We want one gear wheel that serves both axes of a camera head, 80 a year. Datum is the wheel's end that faces a ball bearing. On one axis it pushes against the bearing's inner ring, 28.8 mm across; on the other it stands 6 mm clear. The shaft is 25 mm, with a flat 12 mm from its axis, centred 5.5 mm from the datum. A steel pinion with 20 teeth of module 1 runs 40 mm from the shaft's axis and covers the space from 9.5 to 18.5 mm off the datum. Peak torque at the wheel is 8 N m, and the speed is 10 rpm at most.

The wheel also carries a 4 x 3 mm magnet at 23.5 mm radius, 45 degrees clockwise from the flat, seen from the side away from the bearing. On one axis it holds a 5 mm stop pin, pressed in at 24 mm radius opposite the flat. There's no oil bath, and it must come off the shaft for service.

A 40 mm centre distance with 20 teeth leaves 60 teeth for the wheel. At its 30 mm pitch radius, 8 N m is 267 N. On an 8 mm face that gives about 80 MPa at the tooth root, which C360 brass takes. Brass also runs well against steel with only a little grease, and doesn't rust.

The wheel is 18 mm long, with its teeth in the last 8 mm so that the pinion covers them. A 38 mm hub fills the rest and takes an M4 set screw onto the shaft's flat, so the wheel comes off with a key. The first millimetre, at the datum, steps down to 28.4 mm and touches only the bearing's inner ring.

Magnet and pin holes lie in the web between hub and teeth. The pin's hole is reamed, and on the other axis it stays empty.

The blank is turned and bored in one chucking, so the teeth, hobbed afterwards, run true to the bore.

CAD program (CadQuery, mm):

```python
"""Gear wheel. z = 0 is its toothed end; the datum, the end that faces the bearing, lies at z = 18. The shaft's flat is on +x."""

import math
import cadquery as cq

SHAFT_D = 25
MODULE = 1
WHEEL_TEETH = 60
BACKLASH = 0.05
GEAR_W = 8
GEAR_L = 18
GEAR_SCREW_Z = 12.5
TILT_RANGE = (-45, 90)
STOP_R = 24
STOP_PIN = (5, 26)
HOME_R = 23.5
HOME = math.radians(-TILT_RANGE[0])
MAGNET_AT = (HOME_R * math.cos(HOME), HOME_R * math.sin(HOME))  # the tilt's home is its lower end, so that it is always sought downward


def teeth(count, module=MODULE, pressure=20, thin=BACKLASH, depths=(1.25, 1)):
    """The outline of an involute spur gear, with a tooth on +x; depths are those under and over the pitch circle, in modules."""
    pitch, angle = module * count / 2, math.radians(pressure)
    base, root, tip = pitch * math.cos(angle), pitch - depths[0] * module, pitch + depths[1] * module

    def half(r):
        a = math.acos(min(base / r, 1))
        return (math.pi * module / 2 - thin) / (2 * pitch) + math.tan(angle) - angle - math.tan(a) + a

    def spot(r, turn):
        return (r * math.cos(turn), r * math.sin(turn))

    outline = cq.Workplane("XY").moveTo(*spot(root, -half(root)))
    for k in range(count):
        mid, after = 2 * math.pi * k / count, 2 * math.pi * (k + 1) / count
        outline = (
            outline
            .threePointArc(spot(pitch, mid - half(pitch)), spot(tip, mid - half(tip)))
            .threePointArc(spot(tip, mid), spot(tip, mid + half(tip)))
            .threePointArc(spot(pitch, mid + half(pitch)), spot(root, mid + half(root)))
            .threePointArc(spot(root, (mid + after) / 2), spot(root, after - half(root)))
        )
    return outline.close()


hub = (
    cq.Workplane("XY", origin=(0, 0, GEAR_W))
    .circle(19).extrude(GEAR_L - 1 - GEAR_W)
    .faces(">Z").edges().chamfer(0.5)
    .faces(">Z").workplane().circle(14.2).extrude(1)
)

gear = (
    teeth(WHEEL_TEETH).extrude(GEAR_W)
    .union(hub)
    .faces("<Z").workplane(origin=(0, 0, 0)).cskHole(SHAFT_D + 0.02, SHAFT_D + 1, 90)
    .copyWorkplane(cq.Workplane("XY", origin=(0, 0, GEAR_W)))
    .pushPoints([MAGNET_AT]).hole(4.1)
    .copyWorkplane(cq.Workplane("XY", origin=(0, 0, GEAR_W)))
    .pushPoints([(-STOP_R, 0)]).hole(STOP_PIN[0])
)

screw = cq.Workplane("YZ", origin=(0, 0, GEAR_SCREW_Z)).circle(4 / 2).extrude(20)

result = gear.cut(screw)
```
